- Keeps a container from sliding along a vehicle's deck, and gives way downward when another box lands on it.
- Datum: pivot, an M20 bolt between two ribs 27 mm apart; x toward the held box, z up.
- The deck lies from z 58 to 70, with a slot 31 mm wide from x −70 to 482. Boxes rest at z 100.
- The held box ends 514 to 521 mm from the pivot and pushes with up to 118 kN.
- A spring pulls forward with 800 N on an M12 post, 120 mm below the pivot, and must raise the stop unaided.
- Pressed down, the stop must lie at least 10 mm under the box.
- Rain, salt, grit.
- 360 a year.

A push must never fold the stop. So its face is an arc of 478 mm about the pivot: wherever the box touches, the force points at the bolt. About 50 mm stays free before contact.

It is plasma cut from 25 mm S355, which leaves 3 mm each side in the slot. Both round holes are drilled: narrower than the plate is thick, they would come out of the plasma tapered and hard. The bolt presses on the plate with 118,000 / (20 × 25) = 236 MPa.

The outline also makes both end stops. Raised, a toe catches under the deck ahead of the slot; folded by 27°, a heel catches behind it. The top then lies 12 mm below the box. Raised, the nose stands about 190 mm above the box's underside.

A window in the middle saves over 6 kg and leaves about 16 kg, which the spring lifts with ample reserve. Under it a strut about 55 mm deep carries most of the push. The tail's hole is tapped M12 for the spring's post.

The part in CadQuery (millimetres):

```python
"""End stop. Drawn folded, pivot at the origin, x toward the held box; y is up here, and z runs through the plate. Its toe meets the deck from below when it stands, its heel when it lies."""

import math
import cadquery as cq

LOADING_Z = 1700
PAD_T, DECK_T = 30, 12
DECK_Z = LOADING_Z - PAD_T
UNDER_Z = DECK_Z - DECK_T
STOP_Z = 1600
STOP_T = 25
STOP_REACH = 478
STOP_FOLD = 27
STOP_SUNK = 12
STOP_TAIL = 120
STOP_HOLE = 20.5
STOP_POST_D = 12
TAIL_R = 28


def polar(r, angle):
    return r * math.cos(math.radians(angle)), r * math.sin(math.radians(angle))


def turned_by(point, angle):
    return polar(math.hypot(*point), math.degrees(math.atan2(point[1], point[0])) + angle)


def direction(a, b):
    return math.degrees(math.atan2(b[1] - a[1], b[0] - a[0]))


deck, top = UNDER_Z - STOP_Z, LOADING_Z - STOP_SUNK - STOP_Z
tail = turned_by((0, -STOP_TAIL), -STOP_FOLD)
nose = math.degrees(math.asin(top / STOP_REACH))
toe = [turned_by(p, -STOP_FOLD) for p in ((STOP_REACH + 32, deck - 26), (STOP_REACH + 32, deck), (math.sqrt(STOP_REACH ** 2 - deck ** 2), deck))]
sweep = (nose - math.degrees(math.atan2(toe[2][1], toe[2][0]))) / 2

# The round end is an arc about the tail that both neighbouring edges meet as tangents.
heel, inner = (-95, 0), (40, -55)
first = direction(heel, tail) - math.degrees(math.acos(-TAIL_R / math.dist(heel, tail)))
last = direction(tail, inner) - math.degrees(math.acos(TAIL_R / math.dist(tail, inner)))
round_end = [(tail[0] + dx, tail[1] + dy) for dx, dy in (polar(TAIL_R, a) for a in (first, (first + last) / 2, last))]

window = (
    cq.Workplane("XY")
    .polyline([(130, top - 45), (130, -25), (STOP_REACH - 65, -125), (STOP_REACH - 50, top - 45)])
    .close()
    .extrude(STOP_T)
    .edges("|Z")
    .fillet(15)
)

result = (
    cq.Workplane("XY")
    .moveTo(-25, top)
    .lineTo(-55, deck)
    .lineTo(-95, deck)
    .lineTo(*heel)
    .lineTo(*round_end[0])
    .threePointArc(round_end[1], round_end[2])
    .lineTo(*inner)
    .lineTo(*toe[0])
    .lineTo(*toe[1])
    .lineTo(*toe[2])
    .threePointArc(polar(STOP_REACH, nose - sweep), polar(STOP_REACH, nose))
    .close()
    .moveTo(0, 0)
    .circle(STOP_HOLE / 2)
    .moveTo(*tail)
    .circle(STOP_POST_D / 2)
    .extrude(STOP_T)
    .edges(cq.selectors.NearestToPointSelector((*inner, STOP_T / 2)))
    .fillet(60)
    .cut(window)
)
```
